- Job: carries a robot's upper arm on the output of its shoulder reducer and passes on the torque. 1,500 a year.
- Datum: output face z = 0, joint axis at the origin.
- Below: output Ø97 with twelve M5 threads on a Ø72 circle, from 15° in steps of 30°. For 4 × 10 dowels it has a round hole of 4.02 at (36, 0) and a radial slot 4.05 wide at (−36, 0), both 6 deep.
- Above: the arm's recess, Ø95 and 3 deep, with its floor at z = 14. The arm has matching 5.5 holes and a 4.02 dowel hole at (0, 36).
- Around: a fixed collar, bore Ø97, up to z = 8.
- Inside: a Ø44 shaft turns up to z = 1, in a seal recess of Ø49.
- Load: 250 N m peak, about 300 N m of tilt.
- The reducer's bearing must take no pressing force. Indoor air; the rim stays visible.

The 14 mm between output and arm is filled by a plain ring, turned from hollow C45 bar and nickel plated against rust. Its rim is 94.96 mm, which centres the arm with 0.04 of play and clears the fixed collar by 1 mm. The 50 mm bore clears shaft and seal recess.

Long screws pass through twelve 5.5 holes and clamp arm, ring and output together. At 7 kN each they hold 12 × 7 kN × 0.15 × 36 mm = 450 N m by friction, against 250. Tilt pulls the worst screw with 4 × 300 / (12 × 0.072) = 1.4 kN, well below that preload.

The two lower dowels place the ring on the output, and the upper one sets the arm's angle. All three holes are reamed 3.98, so the pins are pressed into this loose ring on an anvil and then slide into output and arm. Pressing them into the output would load its rollers. The two lower holes go right through; the upper one is 7 deep.

The model, in build123d:

```python
"""J1 hub."""

import math
from types import SimpleNamespace as Sizes
from build123d import *

CLEAR = {3: 3.4, 4: 4.5, 5: 5.5, 6: 6.6, 8: 9.0}  # ISO 273 medium
FIT = 0.04  # play of a pilot in its H7 seat
LEAD_IN = 0.5
PIN_TIGHT = 3.98
PIN_DEPTH = 7


def ring(diameter, count, start=0):
    """Points evenly spaced on a circle."""
    return [polar(diameter / 2, start + 360 * k / count) for k in range(count)]


def polar(radius, angle):
    return radius * math.cos(math.radians(angle)), radius * math.sin(math.radians(angle))


J1_GEAR = Sizes(flange=147, thick=11, circle=132, body=115, depth=32.5, top=24, output=97, face=25, thread=7.5, seal=49, shaft=44, bore=36, end=54, drop=39.5, end_circle=45, end_screw=4, end_thread=4.5)
OUTPUT_PIN = (0, 36)
HUB_PINS = ring(72, 2)
OUTPUT_PILOT, OUTPUT_PILOT_H, OUTPUT_SCREWS = 95, 3, ring(72, 12, 15)
COLUMN_TOP = 288
J1_WELL = 8
J1_SEAT = COLUMN_TOP - J1_WELL
J1_PLATE_T = 16
J1_COLLAR_H = 9
J1_NECK = 3
J1_PLATE_TOP = COLUMN_TOP + J1_PLATE_T
ARM1_UNDER = J1_PLATE_TOP + J1_COLLAR_H + J1_NECK
J1_HUB_BORE, J1_HUB_T = 50, ARM1_UNDER + OUTPUT_PILOT_H - J1_SEAT - J1_GEAR.face  # between the reducer's output and arm 1
UP = (Align.CENTER, Align.CENTER, Align.MIN)
CENTRE = [(0, 0)]


def rod(d, low, high, at=CENTRE, mode=Mode.ADD):
    with Locations(*[(x, y, min(low, high)) for x, y in at]):
        Cylinder(d / 2, abs(high - low), align=UP, mode=mode)


def hole(d, low, high, at=CENTRE):
    rod(d, low, high, at, Mode.SUBTRACT)


with BuildPart() as hub:
    rod(OUTPUT_PILOT - FIT, 0, J1_HUB_T)
    hole(J1_HUB_BORE, 0, J1_HUB_T)
    chamfer(hub.edges().filter_by(GeomType.CIRCLE), LEAD_IN)
    hole(CLEAR[5], 0, J1_HUB_T, OUTPUT_SCREWS)
    hole(PIN_TIGHT, 0, J1_HUB_T, HUB_PINS)
    hole(PIN_TIGHT, J1_HUB_T - PIN_DEPTH, J1_HUB_T, [OUTPUT_PIN])

result = hub.part
```
